Behind the apron of a lathe carriage, reduction gears run in a pocket that is open to the rear. Swarf and fingers must be kept out.

Positions are from the axis of the rack pinion's shaft, on the apron's flat rear face, seen from the front.
- The pocket reaches 33 mm to each side and below, and runs up to the saddle's underside at 33.8 mm. A 30 mm round recess joins it, centred 37.2 mm left and 14.6 mm down.
- The pinion's shaft, 14.95 mm thick, turns where it comes out.
- A bearing bracket is bolted on over the cover with M6 screws 41 mm left and right, 12 mm up. Its 6 mm dowels are at 52 left, 8 up and 41 right, 3 down.
- The leadscrew passes 2 mm behind the face, from 14.1 to 34.1 mm down.
- The apron ends 66.2 mm left and 51.1 mm down. Half nuts move from 63.8 mm right.
- 1,500 a year; there are no press tools.

The leadscrew leaves only 2 mm behind the apron, so the cover is a flat sheet 1 mm thick, with 1 mm to spare. Folded edges or a raised lid would hit the screw.

The bearing bracket is bolted down on top of it. A flat sheet of even thickness serves as a plain shim there and keeps the bracket square to the shaft.

It measures 112 × 82.5 mm. That covers pocket and recess with at least 10 mm of overlap at the sides and below. The top edge stops 0.5 mm under the saddle, and the right edge stays 16 mm clear of the half nuts.

The shaft's hole is 16 mm, about 0.5 mm clear all round, so the shaft can't rub. Four 6.6 mm holes pass the bracket's screws and dowels. Three M4 screws hold the lower edge 42 mm below the shaft, where their heads clear the leadscrew by 4 mm.

Laser-cut DC01 needs no press tool, and zinc protects it from rust.

The model, in OpenSCAD:

```openscad
// Apron cover. It keeps swarf and fingers out of the reduction gears.
// x points right, y to the rear and z up. The origin lies 21.8 mm right of the pinion's axis,
// 43.9 mm above it and 90 mm behind the apron's rear face.

$fn = 96;

PLAY = 0.05;
THIN_SHEET = 1;
CLEARANCE = [[3, 3.4], [4, 4.5], [5, 5.5], [6, 6.6], [8, 9], [10, 11]];
WAY_Z = 180;
WAY_LIP = 10;
RACK_PITCH_Z = 145.25;
MODULE = 1.25;
SADDLE_FOOT = -WAY_LIP - PLAY;
APRON_X = [-88, 108];
APRON_REAR = -90;
APRON_BOTTOM = -95;
PINION_SHIFT = 0.3;
WHEEL_AT = [-59, -58.5];
PINION_Z = RACK_PITCH_Z - WAY_Z - MODULE * (14 / 2 + PINION_SHIFT);
PINION_AT = [WHEEL_AT[0] + sqrt(pow(MODULE * (17 + 47) / 2, 2) - pow(PINION_Z - WHEEL_AT[1], 2)), PINION_Z];
CAM_X = 60;
APRON_COVER_SCREWS = [for (x = [-78, -30, 18]) [x, -86]];
PINION_JOURNAL = 15;
// from the pinion's axis
PINION_FOOT_SCREWS = [[-41, 12], [41, 12]];
PINION_DOWELS = [[-52, 8], [41, -3]];


module oblong(u0, u1, v0, v1, r) {
    offset(r) offset(delta = -r)
        translate([u0, v0]) square([u1 - u0, v1 - v0]);
}

// Extrudes a profile drawn in x, z.
module along_y(y0, y1) {
    translate([0, y1, 0]) rotate([90, 0, 0])
        linear_extrude(y1 - y0) children();
}

module holes(places, d) {
    for (place = places) translate(place) circle(d = d);
}

// Clearance holes for screws of the given size.
module screw_holes(places, size) {
    holes(places, lookup(size, CLEARANCE));
}


along_y(APRON_REAR, APRON_REAR + THIN_SHEET)
    difference() {
        oblong(APRON_X[0] + 2, CAM_X - 34, APRON_BOTTOM + 2, SADDLE_FOOT - 0.5, 3);
        holes([PINION_AT], PINION_JOURNAL + 1);
        translate(PINION_AT) screw_holes(concat(PINION_FOOT_SCREWS, PINION_DOWELS), 6);
        screw_holes(APRON_COVER_SCREWS, 4);
    }
```
